In a ball nut, this piece lifts 6 mm balls out of the shaft's groove, over its crest and back into the groove one lead (10 mm) behind. Heights count from the screw's axis. The shaft's crest is at 15.75 mm and the balls' centres run at 16.5. The nut's track ends 47 degrees to each side of the piece's centre, where it is 6.35 mm wide. The piece drops from outside into an oblong window of 14 x 31 mm, whose long axis lies 60 degrees from the screw's. Below 19 mm the window narrows to 18 mm along the screw, with R5.5 corners, which leaves two ledges. Nothing may stand above the nut's surface at 24.85 mm; resin fills what is left of the window and bonds the piece. Balls arrive at up to 1.9 m/s from either side, in grease. The yearly number is 1,200.

Balls strike and rub the channel, so it must be hard and smooth: 42CrMo4, milled from flat bar, tumbled and nitrided. The channel is open towards the shaft, with upright walls and a round roof, so a ball cutter can reach all of it.

It is 6.35 mm wide, 1.06 of the ball. It lifts the balls 2.4 mm, which carries them 0.15 mm clear of the crest. Both mouths are alike and flared, because the flow reverses with the shaft. The roof peaks at 22.1 mm under a flat back at 23, which leaves 0.9 mm of steel. The belly stays 0.5 mm off the crest.

The outline follows the window with 0.03 mm of play all round, and two shoulders rest on the ledges. The back slopes off at both ends to give the resin depth. Two ribs come up flush with the nut, so a band round it can hold the piece down while the resin sets.

The part in CadQuery (millimetres):

```python
"""Deflector."""

from math import cos, pi, radians, sin
import cadquery as cq

LEAD = 10
BALL_D, BALL_CIRCLE_D = 6, 33
SHAFT_D = 31.5
FLATS = 62
BODY_D = 49.7
WINDOW_W, WINDOW_L, WINDOW_SLANT = 14, 31, 30
THROAT_W, THROAT_R = 18, 5.5  # under two seats the window narrows, and leaves a wall to the next circuit
FOOT_H = 12
SEAT_H = 19
BACK_H = 23
BOND = 0.03
BELLY_R = SHAFT_D / 2 + 0.5
RIB_L, RIB_W = 12, 1.6
RIB_X = (WINDOW_L - WINDOW_W) / 2 * sin(radians(WINDOW_SLANT))
RIB_Y = (WINDOW_L - WINDOW_W) / 2 * cos(radians(WINDOW_SLANT))
BACK_W = 2 * RIB_Y + RIB_W
CHANNEL_D, CHANNEL_REACH, RETURN_ANGLE, LIFT = 6.35, 55, 45, 2.4
FLARES = [(side * 3.7, side * 13.8, 11.3) for side in (1, -1)]  # centres of the hollows that blunt and flare the channel's mouths


def ball_centre(angle):
    """A point of the closed circuit, in its window's frame: helix outside the window, S-curve over the crest inside."""
    t = max(-1, min(1, angle / RETURN_ANGLE))
    r = BALL_CIRCLE_D / 2 + LIFT * (1 - abs(t) ** 3) ** 2
    return cq.Vector(LEAD * (angle / 360 - sin(t * pi / 2) / 2), -r * sin(radians(angle)), r * cos(radians(angle)))


def across_circuit(angle):
    """The plane square to the balls' way."""
    heading = ball_centre(angle + 0.1) - ball_centre(angle - 0.1)
    return cq.Plane(origin=ball_centre(angle), xDir=cq.Vector(0, 0, 1).cross(heading), normal=heading)


def throat(play=0):
    """The window's outline under its seats."""
    return (
        cq.Sketch()
        .slot(WINDOW_L - WINDOW_W, WINDOW_W - 2 * play, angle=90 - WINDOW_SLANT)
        .rect(THROAT_W - 2 * play, WINDOW_L, mode="i")
        .vertices("<X or >X")
        .fillet(THROAT_R - play)
    )


def window(height, play=0):
    """The throat from a height up to the seats, and the slanted oblong from there outward."""
    seats = cq.Workplane("XY", origin=(0, 0, SEAT_H))
    oblong = seats.slot2D(WINDOW_L - 2 * play, WINDOW_W - 2 * play, 90 - WINDOW_SLANT).extrude(FLATS / 2 - SEAT_H)
    neck = cq.Workplane("XY", origin=(0, 0, height)).placeSketch(throat(play)).extrude(SEAT_H - height)
    return oblong.union(neck)


def return_channel():
    """A round roof on upright walls, along the balls' way over the crest."""
    r = CHANNEL_D / 2
    sections = [
        cq.Workplane(across_circuit(angle))
        .moveTo(-r, 0)
        .lineTo(-r, -BALL_D)
        .lineTo(r, -BALL_D)
        .lineTo(r, 0)
        .threePointArc((0, r), (-r, 0))
        .close()
        .val()
        for angle in range(-CHANNEL_REACH, CHANNEL_REACH + 1, 5)
    ]
    return cq.Workplane(obj=cq.Solid.makeLoft(sections))


def deflector_back():
    """The deflector's outer side: a flat back with sloping ends and two ribs, flush with the nut."""
    foot = BACK_W / 2 + BACK_H
    ribs = (
        cq.Workplane("XY", origin=(0, 0, BACK_H))
        .pushPoints([(RIB_X, RIB_Y), (-RIB_X, -RIB_Y)])
        .box(RIB_L, RIB_W, BODY_D / 2 - BACK_H, centered=(True, True, False))
    )
    body = cq.Workplane("YZ").circle(BODY_D / 2).extrude(WINDOW_L / 2, both=True)
    return (
        cq.Workplane("YZ")
        .polyline([(-foot, 0), (foot, 0), (BACK_W / 2, BACK_H), (-BACK_W / 2, BACK_H)])
        .close()
        .extrude(WINDOW_L / 2, both=True)
        .union(ribs)
        .intersect(body)
    )


belly = cq.Workplane("YZ").circle(BELLY_R).extrude(WINDOW_L / 2, both=True)
flares = cq.Workplane("XY").pushPoints(FLARES).sphere(CHANNEL_D / 2)

result = (
    window(FOOT_H, BOND)
    .intersect(deflector_back())
    .cut(belly)
    .cut(return_channel())
    .cut(flares)
)
```
